- Carries the rubber tyre of a robot cleaner's drive wheel and turns it; two per robot, 120,000 a year.
- Datum: the axle's axis; z 0 is the gear case's face, and inboard is negative.
- Tyre: 65 mm outside, 17 wide, from z -18.5 to -1.5, moulded on afterwards; it needs at least 3 mm of rubber below its outside diameter.
- Steel axle: 4.95 round down to z -8, then a square 4.1 across flats to z -16.7, its corners cut by the 4.95 round. A retaining clip 7 mm across sits at z -17.4.
- The gear case has a fixed boss 11.6 across round the axle, ending at z -5.3.
- Load: up to 17 N radial; 0.2 N·m rated, 0.8 peak, both directions.
- Hair on the floor tends to wind in between wheel and case.

Rubber of 4.4 mm leaves a 56.2 mm seat. I mould a PC-ABS cup that opens toward the gear case: its rim and the case's boss overlap, so hair has to find its way round a corner. The rim is 2.5 mm thick. Six keys stand 0.9 mm proud, so the tyre's torque doesn't rest on the bond alone.

Six 1.6 mm spokes tie the rim to the centre. They are stepped down inside a 15 mm recess that clears the fixed boss.

The square socket is the weak spot. At peak, 0.8 N·m on four half-faces with a 0.7 mm lever gives 286 N each. Over 1.4 × 8.7 mm that is 23 MPa if the full length bears. The mould's draft shortens the contact, so wear there must be tested. A round guide leads the axle in, and a dish 1.8 mm deep sinks the clip.

CAD program (build123d, mm):

```python
"""Wheel hub."""

import math
from build123d import *

DRAFT = 1.0
SLIM = 0.6
ROOT = 0.8
GRIP = 0.04
LEAD_IN = 0.3


def tan(angle):
    return math.tan(math.radians(angle))


TYRE_W = 17.0
TYRE_Y = 105.5
HUB_D, HUB_WALL = 56.2, 2.5
ARM_Y = 115.5
AXLE_D = 4.95
HUB_SQUARE = 4.1
HUB_SEAT = (-16.7, -8.0)
INNER_BUSH_Z = -4.4  # the shoulder inside the gear case's boss, on which the axle's bush stands


def outline(*points, r=0):
    with BuildSketch() as sketch:
        area = sum(a[0] * b[1] - a[1] * b[0] for a, b in zip(points, (*points[1:], points[0])))
        Polygon(*(points if area > 0 else points[::-1]), align=None)
        if r:
            fillet(sketch.vertices(), r)
    return sketch.sketch


def rect(x0, x1, y0, y1, r=0):
    return outline((x0, y0), (x1, y0), (x1, y1), (x0, y1), r=r)


def centred(at, length, width, r=0):
    return rect(at[0] - length / 2, at[0] + length / 2, at[1] - width / 2, at[1] + width / 2, r)


def faces_of(shapes):
    return [f for s in (shapes if isinstance(shapes, list) else [shapes]) for f in s.faces()]


def prism(shapes, z0, z1, draft=0, on=Plane.XY):
    """Solids that have the outlines at z0 and narrow by the draft toward z1."""
    solids = []
    for face in faces_of(shapes):
        face = face if face.normal_at().Z > 0 else -face
        solid = Solid.extrude_taper(face, (0, 0, abs(z1 - z0)), draft) if draft else Solid.extrude(face, (0, 0, abs(z1 - z0)))
        solids.append(on * (Pos(0, 0, z0) * (solid if z1 > z0 else solid.mirror(Plane.XY))))
    return solids


def rods(d, centres, z0, z1, draft=0, on=Plane.XY):
    """Round solids of diameter d at z0; a negative draft widens them toward z1."""
    tall, end = abs(z1 - z0), d / 2 - abs(z1 - z0) * tan(draft)
    places = [Plane((c[0], c[1], z0), x_dir=(0.6, 0.8, 0), z_dir=(0, 0, z1 - z0)) for c in centres]
    return [on * (Solid.make_cone(d / 2, end, tall, p) if draft else Solid.make_cylinder(d / 2, tall, p)) for p in places]


def mouths(d, centres, z, way):
    """Lead-in chamfers for holes of diameter d that open at z and run that way, 1 or -1."""
    return rods(d + 2 * LEAD_IN, centres, z, z + way * (LEAD_IN + 0.1), 45)


def pad(shapes, z0, z1, draft=0, on=Plane.XY):
    add(prism(shapes, z0, z1, draft, on))


def pocket(shapes, z0, z1, draft=0, on=Plane.XY):
    add(prism(shapes, z0, z1, draft, on), mode=Mode.SUBTRACT)


def posts(d, centres, z0, z1, draft=0, on=Plane.XY):
    add(rods(d, centres, z0, z1, draft, on))


def holes(d, centres, z0, z1, draft=0, on=Plane.XY):
    add(rods(d, centres, z0, z1, draft, on), mode=Mode.SUBTRACT)


def cut(solids):
    add(solids, mode=Mode.SUBTRACT)


def corners(shape, hollow=True):
    """The edges in which two faces meet in an inside corner, or else in an outside one."""
    sides = {}
    for face in shape.faces():
        for edge in face.edges():
            sides.setdefault(edge, []).append((edge, face))
    turn = lambda edge, a, _, b: a.normal_at(edge @ 0.5).cross(b.normal_at(edge @ 0.5)).dot(edge % 0.5)
    return ShapeList(pair[0][0] for pair in sides.values() if len(pair) == 2 and turn(*pair[0], *pair[1]) * (-1 if hollow else 1) > 0.3)


ORIGIN = [(0, 0)]


def tyre_z():
    return (TYRE_Y - ARM_Y + TYRE_W / 2, TYRE_Y - ARM_Y - TYRE_W / 2)


def hub_seat(d):
    """The rim that the tyre is moulded over, with six keys."""
    keys = [Rot(0, 0, 60 * k) * rect(d / 2 - 1.5, d / 2 + 0.9, -1.1, 1.1) for k in range(6)]
    return rods(d, ORIGIN, *tyre_z(), SLIM) + prism(keys, *tyre_z(), SLIM)


outer, inner = tyre_z()
with BuildPart() as part:
    add(hub_seat(HUB_D))
    holes(HUB_D - 2 * HUB_WALL, ORIGIN, outer, inner + HUB_WALL, DRAFT)
    posts(9.6, ORIGIN, INNER_BUSH_Z - 1.4, inner + 1, -DRAFT)
    posts(22, ORIGIN, inner + 1, HUB_SEAT[0] + 2.2, 30)
    # six spokes, stepped down round the gear case's boss
    pad([Rot(0, 0, 60 * k + 30) * rect(4, HUB_D / 2 - 1.5, -0.8, 0.8) for k in range(6)], inner + 1, -4, SLIM)
    holes(15, ORIGIN, outer, INNER_BUSH_Z - 1.4, DRAFT)
    fillet([edge for edge in corners(part.part) if (at := edge @ 0.5).Z < INNER_BUSH_Z - 2 and math.hypot(at.X, at.Y) < HUB_D / 2 - 1], ROOT)
    # a square socket behind a round guide, and a dish for the clip
    for end in HUB_SEAT:
        pocket(centred((0, 0), HUB_SQUARE + GRIP, HUB_SQUARE + GRIP, 1), sum(HUB_SEAT) / 2, end, -SLIM)
    cut(rods(AXLE_D + 0.25, ORIGIN, HUB_SEAT[1], -4, -DRAFT) + mouths(AXLE_D + 0.3, ORIGIN, INNER_BUSH_Z - 1.4, -1) + rods(17.5, ORIGIN, inner, HUB_SEAT[0], DRAFT))

result = part.part
```
